Each rotor of our spraying drone has two folding blades, and each blade swings on a round steel pin. The hub holds the pins' lower ends. We need the piece that ties their upper ends together, so that the pins don't stand as cantilevers.

Datum is the hub's top face, on the rotor's axis. The pins are 7.95 mm across, 28 mm either side of the axis, and reach 11.65 mm above the hub. Their ends have 0.3 mm chamfers. Your underside lies at 10.15 mm, on acetal washers 18 mm across. An M4 screw with a 7.6 mm button head comes down through each pin into the hub.

At full speed each pin pulls outward on this piece with 1.26 kN, the two in opposite directions. It spins at 6,500 rpm in spray mist, so keep it light and balanced. 1,600 a year.

The two pulls balance, so this is a short tie bar. I cut it from 3 mm 6061-T6 sheet by laser, then drill and counterbore it on the mill, because the pitch of the pins matters more than the outline.

The pins' top 1.5 mm enters 8 mm counterbores from below. So the pins bear directly on the plate, and the screws, in 4.5 mm holes, only clamp.

The ends are 18 mm round, which covers the washers. Between them the bar narrows to 12 mm, with 6 mm fillets. There the pull gives 1,260/36 = 35 MPa. The pins push about 0.9 mm below the plate's middle, which bends it and adds 63 MPa. Together that is 98 MPa, about a third of yield. The net section at a counterbore, 35 mm², is practically the same as the waist. The shape is symmetrical about the axis, so it brings no imbalance of its own.

The model, in build123d:

```python
"""Bridge. z = 0 is its underside, 10.15 mm above the hub's top face."""

from build123d import *

CLEAR = {2.5: 2.9, 3: 3.4, 4: 4.5, 5: 5.5, 6: 6.4}  # clearance holes
HUB_W = 18
HUB_FILLET = 6
BLADE_PIVOT_R = 28
BLADE_PIN_D = 8
BLADE_PIN_SEAT = 1.5
BRIDGE_T = 3
BRIDGE_WAIST = 12


def bridge_outline():
    with BuildSketch() as sketch:
        Rectangle(2 * BLADE_PIVOT_R, BRIDGE_WAIST)
        with GridLocations(2 * BLADE_PIVOT_R, 0, 2, 1):
            Circle(HUB_W / 2)
        fillet([v for v in sketch.vertices() if abs(abs(v.Y) - BRIDGE_WAIST / 2) < 0.01], HUB_FILLET)
    return sketch.sketch


with BuildPart() as bridge:
    extrude(bridge_outline(), BRIDGE_T)
    with Locations(Rot(180, 0, 0)), GridLocations(2 * BLADE_PIVOT_R, 0, 2, 1):
        CounterBoreHole(CLEAR[4] / 2, BLADE_PIN_D / 2, BLADE_PIN_SEAT)

result = bridge.part
```
